A part is needed to close the end of a two-cell drone battery and take the push on its plug. Datum: the lower cell's axis in the plane of the cell ends. The cells are 18.4 mm in diameter, the second 18.8 above the first, with 0.2 linings; the valley between them is free on the left. The lower cell's plus pole, 6.6 mm across, stands 1.2 out of its can, on whose rim lies a 0.3 card ring. The XT30 plug faces up, centred 4.4 behind the plane; its body, 5.2 by 10.2 by 3.5, has its top 0.4 below the datum, with two cups below it, 5 apart. Plus and minus strips, 0.2 thick and 3.6 wide, lie on the cell ends and turn out under the cups, to be soldered in place. Room: 12.9 mm wide, to 9 behind the plane. Quantity: 200 yearly.

Two jobs meet here: carrying the plug's push into the cells, and keeping plus from minus within a few millimetres. Nylon powder printing in PA12 gives an insulating part with inner ribs and undercuts, and no mould for 200 pieces.

A 1 mm plate covers both cell ends outside the strips. A wedge 10 mm long reaches into the free valley, where it is glued, so the push doesn't bear on the welded strips alone.

The plug sits in a pocket with 0.2 mm of play all round, in a box 12.4 mm wide that ends 8.2 behind the plane. From below, a window of 3.4 × 9 mm lets the soldering iron reach the cups; resin closes it afterwards.

A 1 mm rib stands between the two strips. It runs on partly round the plus pole at a radius of 3.5 to 4.5 mm and reaches down to the card ring, so it parts the strips where they run closest.

The part in CadQuery (millimetres):

```python
"""Pack cap. The brief's datum lies at x = 35.5, y = 0, z = 11.4; +x points behind the plane of the cell ends, -y to the left, +z up."""

import cadquery as cq

LEAD_IN = 0.3
CELL_D, CELL_L, CELL_X0, CELL_Z0 = 18.4, 65, -29.5, 11.4
LINER_T = 0.2
CELL_PITCH = CELL_D + 2 * LINER_T
CELL_X1, CELL_Z1, WAIST_Z = CELL_X0 + CELL_L, CELL_Z0 + CELL_PITCH, CELL_Z0 + CELL_PITCH / 2
STRIP_T = 0.2
INSULATOR_T = 0.3
CAP_T = 1
LEAD_W = 3.6
POLE_D = 6.6
POLE_H = 1.2
BARRIER_T, BARRIER_PLAY = 1, 0.2  # rib of the cap between plus and minus
CAP_X = CELL_X1 + STRIP_T + CAP_T
PACK_EDGE_R = 0.6
XT_W = 10.2
XT_T = 5.2
XT_PITCH = 5
XT_CUP_L = 3
XT_BODY = 3.5
XT_X, XT_Z, XT_PLAY = 39.9, 11, 0.2  # XT_Z: where plug and socket meet
XT_CUP_Z = XT_Z - XT_BODY - XT_CUP_L
CAP_BOX_X, CAP_BOX_Y, CAP_BOX_Z = XT_X + XT_T / 2 + XT_PLAY + 1, XT_W / 2 + 1.1, CELL_Z0 - CELL_D / 2 + 0.6
SOLDER_WINDOW = (3.4, XT_PITCH + LEAD_W + 0.4)
UP = (True, True, False)


def block(x0, x1, y0, y1, z0, z1):
    """A box between its six faces."""
    return cq.Workplane().box(x1 - x0, y1 - y0, z1 - z0, centered=False).translate((x0, y0, z0))


def lead_room(x):
    """Room in the cap for the leads and the plug's cups, from that x on."""
    return block(x, XT_X + SOLDER_WINDOW[0] / 2, -SOLDER_WINDOW[1] / 2, SOLDER_WINDOW[1] / 2, XT_CUP_Z - 0.6, XT_Z - XT_BODY)


face, bore = CAP_X - CAP_T, POLE_D / 2 + BARRIER_PLAY

# wedge that is glued into the free waist
wedge = cq.Workplane("YZ", origin=(face, -6.5, WAIST_Z)).rect(4.6, 8).extrude(-10)
for z in (CELL_Z0, CELL_Z1):
    wedge = wedge.cut(cq.Workplane("YZ", origin=(face, 0, z)).circle(CELL_D / 2 + LINER_T + 0.05).extrude(-10))

# the barrier runs on round the plus pole, and stands on the pole ring
rim_h = POLE_H + STRIP_T - INSULATOR_T
rim = (
    cq.Workplane("YZ", origin=(face, 0, CELL_Z0))
    .circle(bore + BARRIER_T)
    .circle(bore)
    .extrude(-rim_h)
    .intersect(block(face - rim_h, face, -BARRIER_T / 2, CELL_D - BARRIER_T / 2, CELL_Z0 + 2.2 - CELL_D, CELL_Z0 + 2.2))
    .union(block(face - rim_h, face, -BARRIER_T / 2, BARRIER_T / 2, XT_CUP_Z - 0.6, CELL_Z0 - bore - BARRIER_T / 2))
)

cap = (
    cq.Workplane("YZ", origin=(face, 0, WAIST_Z))
    .slot2D(CELL_PITCH + CELL_D, CELL_D, 90)
    .extrude(CAP_T)
    .faces(">X")
    .edges()
    .fillet(PACK_EDGE_R)
    .union(wedge)
    .union(block(CAP_X - PACK_EDGE_R, CAP_BOX_X, -CAP_BOX_Y, CAP_BOX_Y, CAP_BOX_Z, XT_Z - 0.2))
    .faces(">X")
    .edges()
    .chamfer(2 * LEAD_IN)
)

# XT30 pocket
cap = cap.cut(
    cq.Workplane(origin=(XT_X, 0, XT_Z - XT_BODY)).box(XT_T + 2 * XT_PLAY, XT_W + 2 * XT_PLAY, XT_BODY, centered=UP)
)
cap = cap.cut(lead_room(CELL_X1))
# the iron reaches the plug's cups from below
cap = cap.cut(cq.Workplane(origin=(XT_X, 0, CAP_BOX_Z)).box(*SOLDER_WINDOW, XT_CUP_Z - CAP_BOX_Z, centered=UP))
# barrier between the leads
cap = cap.union(
    block(face, XT_X + SOLDER_WINDOW[0] / 2, -BARRIER_T / 2, BARRIER_T / 2, XT_CUP_Z - 0.6, XT_Z - XT_BODY)
)
cap = cap.union(rim)

result = cap
```
